At the end of a kitchen robot's wrist, tools are changed by hand. This part joins them to the last gear.

- Tool side: ISO 9409-1-31.5-4-M5, that is four M5 threads on a 31.5 mm circle, a 20 mm pilot bore and a hole for a 5 mm pin.
- Gear side: a round output of 40 mm with M3 threads on the same 31.5 mm circle, at 20° to either side of two opposite points. A 4 mm dowel stands on that circle too, midway between the pairs.
- The wrist's fixed face is 3 mm behind the gear's output face, and must not be touched.
- Air tubes up to 8 mm in diameter come through the middle.
- A 4 mm wide key, laid across wrist and flange, finds the joint's zero. It lies in line with the dowel and on the same side, from 26 mm off the axis outward, and reaches down to the wrist's face, which is 68 mm wide.
- Load: 12 Nm bending, 23 Nm peak torque.
- Hot, greasy, often wiped. 100 a year.

Ten holes share one 31.5 mm circle, and that sets the layout. The M5 threads stand at 45° to the dowel's line, the gear's screws in pairs between them. Their counterbores still leave 1.2 mm to the M5 threads. The tool's pin hole lies opposite the gear's dowel, so the two never meet.

The flange is turned from 303, which cuts cleanly, needs no coating near food, and gives M5 threads that last through many tool changes.

Every millimetre here lengthens the lever on the wrist, so the tool's face is only 7 mm in front of the gear. The M3 heads are sunk 3.2 mm and leave that face flat. A 2 mm deep recess centres the flange on the 40 mm output, and ends 1 mm short of the wrist.

The rim is 64 mm wide and stepped back 4 mm round the 40 mm nose. It has a notch 1.5 mm deep for the zero key.

The part in CadQuery (millimetres):

```python
"""Tool flange. The reducer's dowel ends inside it; the standard's pin hole lies opposite, and is left free for the tool's own pin."""

import math
import cadquery as cq

WRIST = 80
LEAD_IN = 0.5
FIT = 0.04
NOTCH_WIDTH = 4
NOTCH_DEPTH = 1.5
NOTCHES = {6: (26, 40)}
RECESS = 2
J6_FACE = 73
FLANGE_D, FLANGE_NOSE, FLANGE_PILOT, FLANGE_CIRCLE, FLANGE_STEP, TOOL_PIN = 64, 40, 20, 31.5, 4, (5, 12)  # ISO 9409-1-31.5-4-M5
GEAR_OUT, GEAR_DOWEL = 40, 4
FLANGE_SPREAD = 20  # the tool flange's four screws stand in pairs, so many degrees to each side of the line square to its dowel
CLEAR = {3: 3.4}
COUNTERBORE = {3: 6.2}


def circle_of(d, count, start=0):
    return [(d / 2 * math.cos(a), d / 2 * math.sin(a)) for a in (math.radians(start + 360 * k / count) for k in range(count))]


def chamfered(points):
    """A closed outline; a third number chamfers that corner."""
    out = []
    for before, point, after in zip(points[-1:] + points[:-1], points, points[1:] + points[:1]):
        if len(point) == 2:
            out.append(tuple(point))
            continue
        for other in (before, after):
            share = point[2] / math.dist(point[:2], other[:2])
            out.append((point[0] + (other[0] - point[0]) * share, point[1] + (other[1] - point[1]) * share))
    return out


def output_holes():
    return [hole for side in (-1, 1) for hole in circle_of(FLANGE_CIRCLE, 2, 90 + side * FLANGE_SPREAD)]


FLANGE_THICK = WRIST - J6_FACE
FLANGE_SCREWS = circle_of(FLANGE_CIRCLE, 4, 45)


def flange_outline():
    top, step = FLANGE_THICK, FLANGE_THICK - FLANGE_STEP
    return [
        ((GEAR_OUT + FIT) / 2, -RECESS, LEAD_IN),
        ((GEAR_OUT + FIT) / 2, 0),
        (FLANGE_PILOT / 2, 0),
        (FLANGE_PILOT / 2, top, LEAD_IN),
        (FLANGE_NOSE / 2, top, 0.3),
        (FLANGE_NOSE / 2, step),
        (FLANGE_D / 2, step, 1),
        (FLANGE_D / 2, -RECESS, LEAD_IN),
    ]


near, far = NOTCHES[6]
notch = (
    cq.Workplane("XY", origin=((near + far) / 2, 0, FLANGE_THICK - FLANGE_STEP - NOTCH_DEPTH))
    .box(far - near, NOTCH_WIDTH, NOTCH_DEPTH, centered=(True, True, False))
    .edges("|Z")
    .fillet(1.6)
)

part = (
    cq.Workplane("XZ")
    .polyline(chamfered(flange_outline()))
    .close()
    .revolve(360, (0, 0, 0), (0, 1, 0))
    .copyWorkplane(cq.Workplane("XY", origin=(0, 0, FLANGE_THICK)))
    .pushPoints(FLANGE_SCREWS)
    .hole(5)
    .pushPoints([(FLANGE_CIRCLE / 2, 0)])
    .hole(GEAR_DOWEL + 0.02)
    .pushPoints([(-FLANGE_CIRCLE / 2, 0)])
    .hole(TOOL_PIN[0] + 0.02)
    .pushPoints(output_holes())
    .cboreHole(CLEAR[3], COUNTERBORE[3], 3.2)
    .cut(notch)
)

result = part
```
